This part joins a lamp's folding mast to its hinge and turns through 90 degrees, forward and down. Take the pivot axis as datum. The fixed base has two lugs with 8 mm shoulder screws; their outer faces lie 26.9 to the right and 26.3 to the left, and the screws' heads 33.3 and 37.3. On the left, a friction washer, 22 x 2.5, lies on the lug, and three disc springs, 20 across and 3.45 high together, under the head; they press with 1,160 N. The base's foot is 36 below the axis and its back plate 21.2 behind. A catch, 20 wide, reaches in from behind to the tube, above 39. The mast's tube is 35 across and stands on a 1.5 mm cable-guide flange; a locking ring begins 48 up. A 4 mm cable passes between the lugs. The raised mast brings 38 N m from any side. Outdoors; 5,000 a year.

With 38 N m from the side, the two cheeks, some 62 mm apart, see about 620 N each. On an 8 mm hole in the 4.4 mm right cheek that is 18 MPa, easy for die-cast A380, which also gives the hollow shape in one shot.

The knuckle is a bell with walls of about 4 mm, open below and behind, so the lugs and the cable fit inside. Its front is rounded to 33 mm from the axis and swings 3 mm clear of the foot. A bored socket, 35.1 mm, takes the tube 35.5 mm deep; it is glued in. A hole in the socket's floor, 26 mm wide, lets the cable fold. The top ends at 46, leaving the ring 2 mm to sink as it wears, and a notch behind lets in the catch.

The left cheek has a 22 mm pad for the springs. Its inner face is milled square at 28.8, so the friction washer bears flat. The pivot holes are reamed in line.

The part in FreeCAD (millimetres):

```python
"""Knuckle."""

import math
import FreeCAD as App
import Part
from FreeCAD import Vector

PIVOT_D = 8
LUG_IN = 21.3
BRAKE_SHOULDER = 16
BRAKE_D = 22
BRAKE_FACE = 28.8
DISC_FITTED = 1.15
BRAKE_PAD = LUG_IN + BRAKE_SHOULDER - 3 * DISC_FITTED
KNUCKLE_X = 32.5
KNUCKLE_R = 33
KNUCKLE_BACK = 20.5
CONE_TOP = 46
SOCKET_FLOOR = 9
RING_D = 52
CATCH_W = 20
TUBES = (35, 30, 25, 20)


def tan(degrees):
    return math.tan(math.radians(degrees))


def prism(points, direction):
    """A closed polygon, extruded along direction."""
    return Part.Face(Part.makePolygon(points + points[:1])).extrude(direction)


def round_corner(solid, y, z, radius):
    """Fillet the edge that runs along X through (y, z)."""
    edges = [
        e for e in solid.Edges
        if all(abs(v.Y - y) < 1e-5 and abs(v.Z - z) < 1e-5 for v in e.Vertexes)
    ]
    return solid.makeFillet(radius, edges)


def post(d, z0, z1, draft=1):
    """A round boss or core pin, d across at z0, that grows toward z1."""
    h = z1 - z0
    return Part.makeCone(d / 2, d / 2 + h * tan(draft), h, Vector(0, 0, z0))


def rear_notch(width, z0):
    """A cutter for the rear of the socket, width across at z0, that widens toward the top."""
    x0 = width / 2
    x1 = x0 + (CONE_TOP - z0) * tan(2)
    return prism(
        [Vector(-x0, 0, z0), Vector(x0, 0, z0), Vector(x1, 0, CONE_TOP), Vector(-x1, 0, CONE_TOP)],
        Vector(0, 40, 0),
    )


def turned(points):
    """A profile of (radius, z) points, turned about Z."""
    outline = [Vector(x, 0, z) for x, z in points]
    face = Part.Face(Part.makePolygon(outline + outline[:1]))
    return face.revolve(Vector(0, 0, 0), Vector(0, 0, 1), 360)


KNUCKLE_REAR = App.Placement(Vector(0, KNUCKLE_BACK, 0), App.Rotation(Vector(1, 0, 0), 1))


def knuckle_casting():
    """A hollow bell, open below and behind, round the socket of the bottom tube."""
    r, wall, tube, notch = KNUCKLE_R, 3.5, TUBES[0] / 2, CONE_TOP - 9

    bell_side = prism(
        [Vector(-40, y, z) for y, z in [
            (wall - r - 0.8, -30), (30, -30), (30, r - wall), (wall - r + 0.8, r - wall),
        ]],
        Vector(80, 0, 0),
    )
    bell_side = round_corner(bell_side, wall - r + 0.8, r - wall, r - wall - 1)
    x0, x1 = 28.9, 28.9 - 70 * tan(1.5)
    bell_plan = prism(
        [Vector(-x0, -50, -30), Vector(x0, -50, -30), Vector(x1, -50, 40), Vector(-x1, -50, 40)],
        Vector(0, 100, 0),
    )
    bell = (
        bell_side.common(bell_plan)
        .fuse(turned([(0, 5), (27.5, 5), (27, 27), (23.4, CONE_TOP - 4), (0, CONE_TOP - 4)]))
        .cut(post(40.2, SOCKET_FLOOR - 2.5, CONE_TOP, 1.2))
        .cut(rear_notch(28, notch - 3.5))
        .removeSplitter()
    )

    side = prism(
        [Vector(-40, y, z) for y, z in [
            (0.4 - r, -2), (-6, -20.8), (20.8, -20.8), (20.8, r), (-r - 0.3, r),
        ]],
        Vector(80, 0, 0),
    )
    side = round_corner(side, 0.4 - r, -2, 1)
    side = round_corner(side, -6, -20.8, 14)
    side = round_corner(side, 20.8, -20.8, 20.8)
    side = round_corner(side, -r - 0.3, r, r - 1)

    # drafted both ways from z = 0, with conical front corners
    x, front, corner_r, h = KNUCKLE_X, -r - 0.5, 9, 40
    draft = h * tan(1)
    corner_x, corner_y = x - corner_r, front + corner_r
    body = prism(
        [
            Vector(x, corner_y, 0), Vector(x - draft, corner_y, h), Vector(draft - x, corner_y, h),
            Vector(-x, corner_y, 0), Vector(draft - x, corner_y, -h), Vector(x - draft, corner_y, -h),
        ],
        Vector(0, 40 - corner_y, 0),
    )
    nose = prism(
        [
            Vector(-corner_x, corner_y, -h), Vector(-corner_x, front + draft, -h),
            Vector(-corner_x, front, 0), Vector(-corner_x, front + draft, h),
            Vector(-corner_x, corner_y, h),
        ],
        Vector(2 * corner_x, 0, 0),
    )
    corners = []
    for cx, angle in ((corner_x, -90), (-corner_x, 180)):
        for z, r0, r1 in ((0, corner_r, corner_r - draft), (-h, corner_r - draft, corner_r)):
            centre = Vector(cx, corner_y, z)
            corner = Part.makeCone(r0, r1, h, centre, Vector(0, 0, 1), 90)
            corners.append(corner.rotated(centre, Vector(0, 0, 1), angle))
    drafted = body.multiFuse([nose] + corners).removeSplitter()

    rear = Part.makeBox(200, 50, 200, Vector(-100, 0, -100))
    rear.Placement = KNUCKLE_REAR

    # pad for the disc springs
    pad_h = BRAKE_PAD - (KNUCKLE_X - 2)
    pad = Part.makeCone(
        BRAKE_D / 2, BRAKE_D / 2 + pad_h * tan(10), pad_h, Vector(-BRAKE_PAD, 0, 0), Vector(1, 0, 0)
    )
    return (
        side.common(drafted)
        .fuse(turned([(0, 5), (31.6, 5), (31, 27), (RING_D / 2 + 0.4, CONE_TOP), (0, CONE_TOP)]))
        .cut(rear)
        .fuse(pad)
        .removeSplitter()
        .cut(bell)
        .cut(post(2 * tube - 2, SOCKET_FLOOR, CONE_TOP))
        .cut(post(26, 0, SOCKET_FLOOR + 1, 2))
        .cut(rear_notch(CATCH_W + 1.2, notch))  # the notch takes the catch
    )


BRAKE_CUTTER, BRAKE_REACH = 8, BRAKE_D / 2 + 1

# the brake's face is milled square
slot_x0, slot_x1 = -BRAKE_FACE, BRAKE_CUTTER - BRAKE_FACE
slot_back = KNUCKLE_BACK + BRAKE_CUTTER
slot_sides = Part.makePolygon([
    Vector(slot_x1, -BRAKE_REACH, BRAKE_REACH),
    Vector(slot_x1, slot_back, BRAKE_REACH),
    Vector(slot_x0, slot_back, BRAKE_REACH),
    Vector(slot_x0, -BRAKE_REACH, BRAKE_REACH),
])
slot_end = Part.Arc(
    Vector(slot_x0, -BRAKE_REACH, BRAKE_REACH),
    Vector((slot_x0 + slot_x1) / 2, -BRAKE_REACH - BRAKE_CUTTER / 2, BRAKE_REACH),
    Vector(slot_x1, -BRAKE_REACH, BRAKE_REACH),
).toShape()
brake_slot = Part.Face(Part.Wire(slot_sides.Edges + [slot_end])).extrude(
    Vector(0, 0, -KNUCKLE_R - BRAKE_REACH)
)
socket_bore = Part.makeCylinder(
    (TUBES[0] + 0.1) / 2, CONE_TOP - SOCKET_FLOOR, Vector(0, 0, SOCKET_FLOOR)
)
pivot_hole = Part.makeCylinder(
    PIVOT_D / 2, BRAKE_PAD + KNUCKLE_X, Vector(-BRAKE_PAD, 0, 0), Vector(1, 0, 0)
)

result = knuckle_casting().cut(brake_slot).cut(socket_bore).cut(pivot_hole).removeSplitter()
Part.show(result)
```
